Battery cells of different lengths are held upright between eight spring probes and a height-adjustable row of contacts before a tester's front panel. Design the beam that carries those contacts. Datum: the middle of its top's rear edge.

- Panel: M4 nuts at x ±188.5, in four rows 18 apart. The beam must clamp at any height between them; the top row lies 8.5 below the datum in the normal top position.
- A contact board, 358 x 29 x 1.6, hangs with its top face 14.5 below the datum, from 4.5 to 33.5 in front of the panel. It hangs on eight 12 mm standoffs, screwed onto M3 weld studs under the beam's top, 11 right of each channel and 21 in front of the panel.
- Channels: x from -150 to 158 in steps of 44. Each pushes up with 12 N, 24 in front of the panel.
- At each channel a plug of up to 14 x 12 and a wire guide's arms pass to the panel, 8 to 20 below the datum.
- Status lamps, 5 mm, look forward 12 left of each channel, 10.5 below the datum, their tips 38.6 from the panel.
- Width: x ±197.
- 3,000 a year.

The cells push up with 8 x 12 = 96 N, 24 mm out from the panel, so the beam needs depth at its back. The end walls stop 2.1 mm short of the back wall: they cover the ends, but carry none of the push to the tabs. The beam is 1.5 mm DC01, laser cut, bent and powder coated.

The top is 364 x 38. The front face is only 17 high, enough to hide the board and take the 5.3 mm lamp holes. The back wall is 31 high and runs out in one flat piece into both tabs, 388 overall, so the push reaches the screws without another bend. The end walls slope from 17 down to 31. The bend reliefs beside the tabs end round, because the load passes there.

The face runs out flat to x ±182. Ends curled round to the end walls would have a leg of only 3 mm, all of it bend, and a press brake needs about 6 in this sheet. Instead the end walls, below their bends, reach forward to 36 from the panel, 0.5 behind the face.

Each tab has an upright slot, 4.5 wide, with 18 mm between its end centres. That equals the nuts' spacing, so every height between two rows can be clamped.

Eight windows of 15 x 20.2 in the back wall pass the plugs and guide arms. The top has no holes, as the board's studs, not drawn here, are welded to its underside. So the row looks closed from above.

CAD program (build123d, mm):

```python
"""Upper rail, the beam, about the brief's datum. UPPER_TOP and the heights in _Z count from the panel's lower edge, CHANNEL_X and RAIL_MID from its middle."""

from build123d import *

DOWN = (0, 0, -1)
FRONT = (0, -1, 0)
REAR = (0, 1, 0)
ON = (Align.CENTER, Align.CENTER, Align.MIN)
SIDES = (-1, 1)
SHEET = 1.2  # chassis, cover, rear panel and inner walls
PLATE = 1.5  # front panel and rails
BEND = 1  # inside radius
RAIL_BEND = 1.5
RAIL_R = PLATE + RAIL_BEND
SEAM = 0.2
RAIL_SEAM = 0.5  # between a rail's face and its end walls, for powder and bending scatter
CLEAR = {3: 3.4, 4: 4.5}
CHANNELS = 8
PITCH = 44
CHANNEL_MID = 27
CHANNEL_X = [CHANNEL_MID + PITCH * (k - (CHANNELS - 1) / 2) for k in range(CHANNELS)]
RAIL_MID = 23
RAIL_L = 364
RAIL_D = 38
TAB_L, TAB_R = 12, 3
RAIL_SCREW_DX = 188.5
UPPER_TOP, UPPER_H, UPPER_FACE = 133.5, 31, 17
UPPER_END_Y, UPPER_TAB_DROP = -3.6, 0.7  # part the end walls from the tabs in the blank
SETTING_STEP = 18
TAB_SLOT_Z = 117
WINDOW_W, WINDOW_Z = 15, (107, 127.2)  # lower and upper edge, with the rail in its normal top position
LED_DX, LED_Z, LED_HOLE = -12, 123, 5.3


def rect(x0, x1, y0, y1):
    """A rectangle by its edges, in the open sketch."""
    return Polygon((x0, y0), (x1, y0), (x1, y1), (x0, y1), align=None)


def fold(corner, out, way, leg, length, t=SHEET, r=BEND):
    """A square bend and its flange. corner: the middle of the outside corner; out: along the sheet toward it; way: along the flange."""
    with BuildSketch(Plane(corner, out, Vector(out).cross(Vector(way)))) as section:
        with Locations((-r - t, r + t)):
            Circle(r + t)
            Circle(r, mode=Mode.SUBTRACT)
        Rectangle(r + t, r + t, align=(Align.MAX, Align.MIN), mode=Mode.INTERSECT)
        if leg > r + t:
            rect(-t, 0, r + t, leg)
    extrude(section.sketch, amount=length / 2, both=True)


def pierce(points, way, d, t=SHEET):
    """Round holes from points on one face of a sheet, through it along way."""
    with Locations(*[Plane(point, z_dir=way).location for point in points]):
        Cylinder(d / 2, t, align=ON, mode=Mode.SUBTRACT)


def facing(y):
    """The plane at y with x and z as its axes; extrusions run to the front."""
    return Plane.XZ.offset(-y)


def rail_shell(face, height, rear):
    """Top, face and end walls of a rail, about the middle of its top's rear edge; the end walls stop at y = rear."""
    flat = RAIL_L / 2 - RAIL_R
    start = RAIL_R - RAIL_D + SEAM
    front = PLATE - RAIL_D + RAIL_SEAM
    with BuildPart() as shell:
        with BuildSketch():
            rect(-flat, flat, RAIL_R - RAIL_D, -RAIL_R)
        extrude(amount=-PLATE)
        fold((0, -RAIL_D, 0), FRONT, DOWN, RAIL_R, 2 * flat, PLATE, RAIL_BEND)
        with BuildSketch(facing(PLATE - RAIL_D)):  # the face runs out flat in front of the end walls; the corners keep their bend relief
            rect(-RAIL_L / 2, RAIL_L / 2, -face, -RAIL_R)
        extrude(amount=PLATE)
        for side in SIDES:
            x, outward = side * RAIL_L / 2, (side, 0, 0)
            fold((x, (start + rear) / 2, 0), outward, DOWN, RAIL_R, rear - start, PLATE, RAIL_BEND)
            with BuildSketch(Plane.YZ.offset(x)):  # below its bend, the end wall reaches forward to the face
                Polygon((front, -RAIL_R), (front, -face), (rear, -height), (rear, -RAIL_R), align=None)
            extrude(amount=-side * PLATE)
    return shell.part


shell = rail_shell(UPPER_FACE, UPPER_H, UPPER_END_Y)
flat = RAIL_L / 2 - RAIL_R
with BuildPart() as rail:
    add(shell)
    fold((0, 0, 0), REAR, DOWN, RAIL_R, 2 * flat, PLATE, RAIL_BEND)
    with BuildSketch(facing(0)):  # the back wall runs out into the tabs
        with Locations((0, -(UPPER_H + UPPER_TAB_DROP) / 2)):
            RectangleRounded(RAIL_L + 2 * TAB_L, UPPER_H - UPPER_TAB_DROP, TAB_R)
        Rectangle(2 * (flat + PLATE), 2 * RAIL_R, mode=Mode.SUBTRACT)
        with Locations(*[(side * (flat + PLATE / 2), -RAIL_R) for side in SIDES]):  # the bend reliefs end round, as the cells' push passes here
            Circle(PLATE / 2, mode=Mode.SUBTRACT)
        with Locations(*[(x - RAIL_MID, sum(WINDOW_Z) / 2 - UPPER_TOP) for x in CHANNEL_X]):
            Rectangle(WINDOW_W, WINDOW_Z[1] - WINDOW_Z[0], mode=Mode.SUBTRACT)
        with Locations(*[(side * RAIL_SCREW_DX, TAB_SLOT_Z - UPPER_TOP) for side in SIDES]):
            SlotCenterToCenter(SETTING_STEP, CLEAR[4], rotation=90, mode=Mode.SUBTRACT)
    extrude(amount=PLATE)
    pierce([(x - RAIL_MID + LED_DX, -RAIL_D, LED_Z - UPPER_TOP) for x in CHANNEL_X], REAR, LED_HOLE, PLATE)

result = rail.part
```
